- The plate closes a lifting robot's frame on top and holds the guides of four lifting posts.
- Datum: centre of the frame, underside of the plate.
- Sides: wall flanges with M4 threads at x = ±219, y = ±25, ±75 and ±180. The walls' inner faces are at x = ±233.5; the frame ends at y = ±197.
- Posts: 20 mm, at (±140, ±155), passing through. Their guides hang below, each with four M4 threads on a 44 mm circle, and must shift 1.5 mm any way before tightening. Washers 12 mm across go under the screws' heads.
- Must lift out past it: a board tray 216 × 186 centred at y = −31; three drivers 30 × 76 at (±190, −135) and (190, 135); a braking resistor 29 × 29 at (−190, 135). These four are mounted on the walls' inner faces and are first moved inward to those places. A motor below reaches y = 126.5.
- Above: a lid on six supports at (±180, ±186) and (±183, −32), which reach 10 mm up from the plate's underside. Cables run beneath.
- Load: 60 N sideways per post; if a limit switch fails, 525 N upward per post.
- 300 a year, dry indoor use.

Most of this plate is openings, so I start from what must pass. A window of 250 × 256 mm lets the board tray out and clears the motor by 1.5 mm. Four windows of 36 × 80 mm pass the three drivers and the resistor.

The post holes are 25 mm and the guides' screw holes 7 mm, which gives each guide its 1.5 mm of float. Twelve 4.5 mm holes fix the plate to the walls, with M4 × 10 screws: 8 mm ones would have only 3 mm in the thread. Six 7.1 mm holes take clinched standoffs for the lid, and pairs of slots take cable ties.

The material is 5 mm S235, laser cut flat and powder coated. The lid leaves 5 mm above it, of which the guides' washers and screw heads take 3.8 mm. Side loads are small for it. The failed switch is the hard case: beside each driver window only 22 mm of plate remains. If half of the 525 N crosses it with a 47 mm lever, the stress is 12,300 / 92 = 134 MPa. At the lid's support hole in that strip only 14.9 mm is left: with a 39 mm lever the stress is 10,240 / 62 = 165 MPa, under the 235 MPa yield. A 4 mm plate would reach 10,240 / 39.7 = 258 MPa there and stay bent. The failed switch needs a test.

The part in CadQuery (millimetres):

```python
"""Top plate."""

import math
import cadquery as cq

BODY_X = 240
SKIN = 1.5
COVER_PLAY = 1  # a side, between the covers and the frame
PLATE = 4
TOP_T = 5  # at 4 it would yield at the lid's support holes if a limit switch fails
FRAME_X = BODY_X - SKIN - COVER_PLAY
FRAME_Y = 197
WALL_X = FRAME_X - PLATE
TOP_WINDOW = (250, 256)
TIE_Y, TIE_SIDE_X, TIE_SIDE_Y = 155, (165, 183, 201), (86, 0, -86)
TIE_MID_X, TIE_MID_Y, TIE_CROSS_X, TIE_CROSS_Y = 136, (-10, 50), 145, (54, 81, 108)
TIE_CUT_OUT = (-TIE_CROSS_X, TIE_CROSS_Y[2])
TIE_FRONT_X, TIE_REAR_X = (-48, -22, 22, 48), (-62, -42, 45)
POST_X = 140
BEAM_Y = 155
GUIDE_FLOAT = 1.5  # each housing finds its own post before it is screwed tight
GUIDE_PCD = 44
GUIDE_BORE = 22
DRIVER = (76, 102, 30)
DRIVER_Y = 135
CLEAR = {3: 3.4, 4: 4.5, 5: 5.5, 6: 6.6, 8: 9}  # ISO 273, medium
CLINCH_POST = {3: 4.2, 4: 7.1}  # self-clinching standoffs: barrel
SIDES = (-1, 1)


def pair(x, y=0):
    return [(-x, y), (x, y)]


def four(x, y, about=(0, 0)):
    return [(about[0] + i * x, about[1] + j * y) for j in SIDES for i in SIDES]


def ring(d, count, start=0, about=(0, 0)):
    turns = [math.radians(start + 360 * k / count) for k in range(count)]
    return [(about[0] + d / 2 * math.cos(a), about[1] + d / 2 * math.sin(a)) for a in turns]


POSTS = four(POST_X, BEAM_Y)
GUIDE_FIX = [p for at in POSTS for p in ring(GUIDE_PCD, 4, 45, at)]
TOP_FIX = four(219, 25) + four(219, 75) + four(219, 180)
HOOD_FIX = four(180, 186) + pair(183, -32)
LANES = {TIE_SIDE_X[1]: TIE_SIDE_Y, **{side * TIE_SIDE_X[0]: TIE_SIDE_Y[:2] for side in SIDES},  # network, sonars and antennas: x, and the y of each tie
         **{side * TIE_SIDE_X[2]: TIE_SIDE_Y[::2] for side in SIDES}}
TIES = (  # bridges for cable ties: for bundles that run along y, and along x
    [(x, -TIE_Y) for x in TIE_FRONT_X] + [(x, TIE_Y) for x in TIE_REAR_X] + [p for y in TIE_MID_Y for p in pair(TIE_MID_X, y)]
    + [(x, y) for x, ties in LANES.items() for y in ties],
    [p for y in TIE_CROSS_Y for p in pair(TIE_CROSS_X, -y)] + [(TIE_CROSS_X, y) for y in TIE_CROSS_Y[1:]] + [TIE_CUT_OUT])

along, across = TIES

window = cq.Workplane("XY").rect(*TOP_WINDOW).extrude(TOP_T).edges("|Z").fillet(15)
driver_openings = (  # the drivers come out through these
    cq.Workplane("XY")
    .pushPoints(four(190, DRIVER_Y))
    .rect(DRIVER[2] + 6, DRIVER[0] + 4)
    .extrude(TOP_T)
    .edges("|Z")
    .fillet(5)
)

plate = (
    cq.Workplane("XY")
    .rect(2 * (WALL_X - PLATE), 2 * FRAME_Y)
    .extrude(TOP_T)
    .edges("|Z")
    .fillet(6)
    .cut(window)
    .cut(driver_openings)
)

# Two slots at each place for a cable tie
plate = (
    plate
    .pushPoints([(x + i * 5, y) for x, y in along for i in SIDES])
    .slot2D(10, 5, 90)
    .cutBlind(TOP_T)
    .pushPoints([(x, y + i * 5) for x, y in across for i in SIDES])
    .slot2D(10, 5)
    .cutBlind(TOP_T)
)

for spots, d in (
    (POSTS, GUIDE_BORE + 2 * GUIDE_FLOAT),
    (GUIDE_FIX, 4 + 2 * GUIDE_FLOAT),
    (TOP_FIX, CLEAR[4]),
    (HOOD_FIX, CLINCH_POST[4]),
):
    plate = plate.pushPoints(spots).circle(d / 2).cutBlind(TOP_T)

result = plate
```
